400 a year of these end the fingers of a powered hand. The job is grip: with a thumb opposite, one finger must hold 1 kg while pressing with only 9 to 10.5 N, so friction on common objects should reach 0.7.

The part goes on the end face of a printed nylon fingertip, 10.7 mm wide and 11.8 mm from palm side to back, with well-rounded corners. A peg stands on that face, 4.6 mm square with 1.5 mm corner radii and 6.5 mm high. Its centre is 1.1 mm to the palm side of the face's middle.

The finger has no last joint, so this piece should continue its bend towards the palm. Skin grease and hand cream will get on it. It may be replaced when worn, but must not come off in use.

Friction of 0.7 and resistance to grease point to nitrile rubber. Moulding gives a smooth, closed skin, and one small mould serves all four fingers.

The pad starts 10.3 x 11.2 mm, just inside the fingertip's edge, so no lip stands proud to be peeled off. Over 11.8 mm of length its sections turn 48° towards the palm. That gives a rounded pulp which faces the thumb in a pinch. The end has a 1.2 mm edge radius.

A pocket 4.8 mm square and 6.6 mm deep fits over the peg with 0.1 mm all round for glue. The peg's sides take the side pull as well as the bond. On the palm side at least 2.1 mm of rubber covers the peg, enough to give round an object's edge before the nylon is felt.

CAD program (build123d, mm):

```python
"""Tip pad."""

from build123d import *

PAD_ROWS = ((0, 0, 11.2, 10.3, 4.6, 4.6, 0), (5.8, -1.7, 10.6, 10.1, 4.6, 4.6, 16), (11.8, -5.2, 10.4, 10, 4.7, 4.7, 48))
PAD_EDGE = 1.2
BONE_W, BONE_Y, BONE_H, BOND = 4.6, -1.1, 6.5, 0.1  # the rubber pad is bonded on this


def d_section(width, front, back, front_r, back_r):
    """A section across the finger, palm side to -Y: a rectangle with one corner radius for the palm side and one for the back."""
    with BuildSketch() as section:
        with Locations((0, (front + back) / 2)):
            Rectangle(width, back - front)
        fillet(section.vertices().group_by(Axis.Y)[0], front_r)
        fillet(section.vertices().group_by(Axis.Y)[-1], back_r)
    return section.sketch


def row_place(row):
    return Pos(0, row[1], row[0]) * Rot(X=row[6])


def row_sections(rows):
    return [row_place(row) * d_section(row[3], -row[2] / 2, row[2] / 2, row[4], row[5]) for row in rows]


def patch(plane, u, v, radius=0):
    """A rectangle from u[0] to u[1] and from v[0] to v[1]."""
    with BuildSketch(plane) as sketch:
        with Locations((sum(u) / 2, sum(v) / 2)):
            Rectangle(abs(u[1] - u[0]), abs(v[1] - v[0]))
        if radius:
            fillet(sketch.vertices(), radius)
    return sketch.sketch


def bone(grow=0):
    half = BONE_W / 2 + grow
    return patch(Plane.XY, (-half, half), (BONE_Y - half, BONE_Y + half), 1.5 + grow)


with BuildPart() as pad:
    loft(row_sections(PAD_ROWS))
    fillet(pad.faces().filter_by(GeomType.PLANE).sort_by(Axis.Z)[-1].edges(), PAD_EDGE)
    extrude(bone(BOND), BONE_H + BOND, mode=Mode.SUBTRACT)

result = pad.part
```
